An underwater lamp has a 6 W LED behind a flat window. This part gathers the LED's side light and throws it forward. Depths are from the window's inner face.

- Lamp body: bore 20 mm down to a shoulder at 5 mm, then 16.4 mm.
- LED board: face at 7 mm. The emitter on it is 7 mm across and rises to 4.5 mm.
- Two live solder joints, 1 mm high, begin 5.6 mm from the axis. The part must not touch them.
- The window closes over it and must still seat on the body.
- Dry, warm air; no load but knocks.
- 200 a year.

The danger is a short circuit, so the reflector must not rest on the LED's board. It is 19.9 mm across and sits on the body's shoulder, 2 mm above the board. Its front stops 0.1 mm short of the window, which can then close on its own seat.

A cone opens from 8 mm at the shoulder's depth to 18.2 mm at the front, about 46° from the axis. An 8 mm hole passes the emitter with 0.5 mm all round. Below the shoulder only a short nose, 10.4 mm across, goes deeper. It ends 0.8 mm above the board and stays 0.4 mm inside the solder joints.

I turn it from 6061 bar in one set-up and polish it. The bare metal is the mirror, so it needs no coating, and it stands the lamp's heat.

The model, in CadQuery:

```python
"""Reflector. Rests on its own step, 2 mm over the LED's board; only its nose comes nearer, inside the solder pads."""

import cadquery as cq

REFLECTOR_SEAT = (20, 5)
LED_SEAT = (16.4, 8.6)
LED_T = 1.6


def half_section(points):
    """A turned piece's section from (diameter, z) points."""
    return cq.Workplane("XZ").polyline([(d / 2, z) for d, z in points]).close()


LED_FACE = LED_SEAT[1] - LED_T
REFLECTOR_D, REFLECTOR_CONE, REFLECTOR_NOSE, REFLECTOR_Z = REFLECTOR_SEAT[0] - 0.1, (18.2, 8), 10.4, (0.1, LED_FACE - 0.8)

(front, back), step = REFLECTOR_Z, REFLECTOR_SEAT[1]
reflector = half_section([(REFLECTOR_CONE[0], front), (REFLECTOR_D, front), (REFLECTOR_D, step), (REFLECTOR_NOSE, step), (REFLECTOR_NOSE, back),
                          (REFLECTOR_CONE[1], back), (REFLECTOR_CONE[1], step)]).revolve(360, (0, 0, 0), (0, 1, 0))

result = reflector
```
